- Carries one motor of a crash-prone quadcopter and must be replaceable alone, by pulling it straight outward.
- Datum: motor axis; distances run inboard along the arm.
- Motor on top: four M2 screws from below on a 12 mm circle, at 45 degrees to the arm. Its turning shaft, 3 mm across, ends only 0.4 mm above the arm.
- Root sits in a 4 mm gap between two plates. An M3 bolt at 60.8 mm is removed for a swap; an M3 screw at 70.3 mm stays in.
- A fixed tongue faces the root's end. Its face crosses the centreline at 74.2 mm, 26.35 degrees off square. A lock flank runs beside the root, 7.1 mm off the centreline at 60.8 mm and 5.1 mm at 76.6 mm.
- Three motor leads lie along the top, 4.1 mm wide in all.
- A printed skid under the motor is held by two of its screws. The skid's pocket wraps the arm's tip with 0.2 mm of gap: a fork with corners 11.3 mm outboard at 7.5 mm off the centreline and 9 mm outboard at 10.3 mm, and a notch between that points in to 7.3 mm, all before rounding.
- Thrust 6 N upward. Spares must be cheap; 1,200 a year plus spares.

A flat arm fills the 4 mm gap and can be routed complete from one sheet. I use phenolic laminate with its fibres along the arm, because spares must be cheap.

The waist is 8.8 mm wide, and thrust bends it to 6 × 38 / (8.8 × 4² / 6) = 10 MPa. Inboard the arm widens to 14 mm at the bolt, where the moment is greater and a hole is lost: 6 × 60.8 / ((14 − 3.2) × 4² / 6) = 13 MPa, the most in the arm, if the plates' support outboard of the bolt is left out. Long radii blend the two. A blow of about 45 N at the tip brings the section at the bolt near the laminate's strength of some 100 MPa, and about 60 N the waist, so a hard crash breaks the arm.

The root is slotted 3.2 mm wide from its end, so it slides past the screw that stays in. Its end is cut to the tongue's angle with 0.1 mm of play, and its side follows the lock flank, so one bolt is enough to hold its direction. The tip is forked beyond the outer motor screws to fit the skid's pocket, and a 5 mm hole gives the shaft's end more than its 0.4 mm of room.

CAD program (FreeCAD, mm):

```python
"""Arm. The origin is on the motor axis, in one flat face; x points outward, so distances inboard are negative."""

import math
import FreeCAD as App
import Part
from FreeCAD import Vector

MOTOR_X, MOTOR_Y = 68, 49  # set wide enough for 3.6-inch propellers to pass the bumper by 3 mm
POST_X, POST_Y = 13.5, 22  # the arm's M3 bolt, from the middle of the frame like the motor
ARM_T = 4
ARM_ANGLE = math.degrees(math.atan2(MOTOR_Y - POST_Y, MOTOR_X - POST_X))
ARM_SPAN = math.hypot(MOTOR_X - POST_X, MOTOR_Y - POST_Y)
CORNERS = [(1, -1), (-1, -1), (-1, 1), (1, 1)]  # front left, front right, rear right, rear left
M2_CLEAR, M3_CLEAR = 2.2, 3.2
ARM_WAIST, ARM_SHOULDER, ARM_ROOT = 4.4, 7, 5  # half widths
ARM_WAIST_FROM, ARM_WAIST_TO = -38, -20
ARM_FORK = [(11.3, 7.5, 2), (9, 10.3, 2), (0.5, 8.6, 2), (-2, 7.6, 2), (-4.5, 9, 2.5)]
ARM_NOTCH = (7.3, 0, 5)
ROOT_SLOT = 9.5  # from the arm bolt to the screw that the slotted root slides past
KEY_W = 3
KEY_PLAY = 0.1
MOTOR_CIRCLE, SHAFT_RELIEF = 12, 5  # 12 mm M2 motor seat


def outline(corners):
    """A flat face through corners (x, y, radius)."""
    points, turns = [Vector(x, y, 0) for x, y, _ in corners], []
    for k, (here, (_, _, radius)) in enumerate(zip(points, corners)):
        if not radius:
            turns.append((here,))
            continue
        back, ahead = (points[k - 1] - here).normalize(), (points[(k + 1) % len(points)] - here).normalize()
        half = back.getAngle(ahead) / 2
        run, inset = radius / math.tan(half), radius / math.sin(half) - radius
        turns.append((here + back * run, here + (back + ahead).normalize() * inset, here + ahead * run))
    edges = []
    for turn, following in zip(turns, turns[1:] + turns[:1]):
        if len(turn) == 3:
            edges.append(Part.Arc(*turn).toShape())
        edges.append(Part.LineSegment(turn[-1], following[0]).toShape())
    return Part.Face(Part.Wire(edges))


def both_y(half):
    return half + [(x, -y, r) for x, y, r in reversed(half)]


def four(x, y):
    return [(sx * x, sy * y) for sx, sy in CORNERS]


def mitre(across):
    """Where the end of an arm's root meets the lock plate's tongue."""
    slant = math.radians(ARM_ANGLE)
    return (KEY_W / 2 + KEY_PLAY - MOTOR_X + across * math.sin(slant)) / math.cos(slant)


def hole(x, y, radius):
    return Part.makeCylinder(radius, ARM_T + 2, Vector(x, y, -1))


MOTOR_SCREWS = four(MOTOR_CIRCLE / 2 * math.cos(math.pi / 4), MOTOR_CIRCLE / 2 * math.sin(math.pi / 4))

flank = ARM_FORK + [(ARM_WAIST_TO, ARM_WAIST, 40), (ARM_WAIST_FROM, ARM_WAIST, 50), (-ARM_SPAN, ARM_SHOULDER, 15)]
slot, slot_end = M3_CLEAR / 2, -ARM_SPAN - ROOT_SLOT
root = [(mitre(ARM_ROOT), ARM_ROOT, 1), (mitre(slot), slot, 0.5), (slot_end, slot, 0),
        (slot_end, -slot, 0), (mitre(-slot), -slot, 0.5), (mitre(-ARM_ROOT), -ARM_ROOT, 1.3)]  # slotted and keyed
arm = outline([ARM_NOTCH] + flank + root + both_y(flank)[len(flank):]).extrude(Vector(0, 0, ARM_T))

# the round end of the slot
round_end = Part.makeCylinder(slot, ARM_T, Vector(0, 0, 0), Vector(0, 0, 1), 180)
round_end.Placement = App.Placement(Vector(slot_end, 0, 0), App.Rotation(Vector(0, 0, 1), -90))
arm = arm.cut(round_end)

arm = arm.cut(hole(-ARM_SPAN, 0, M3_CLEAR / 2))
for x, y in MOTOR_SCREWS:
    arm = arm.cut(hole(x, y, M2_CLEAR / 2))
arm = arm.cut(hole(0, 0, SHAFT_RELIEF / 2))

result = arm.removeSplitter()
Part.show(result)
```
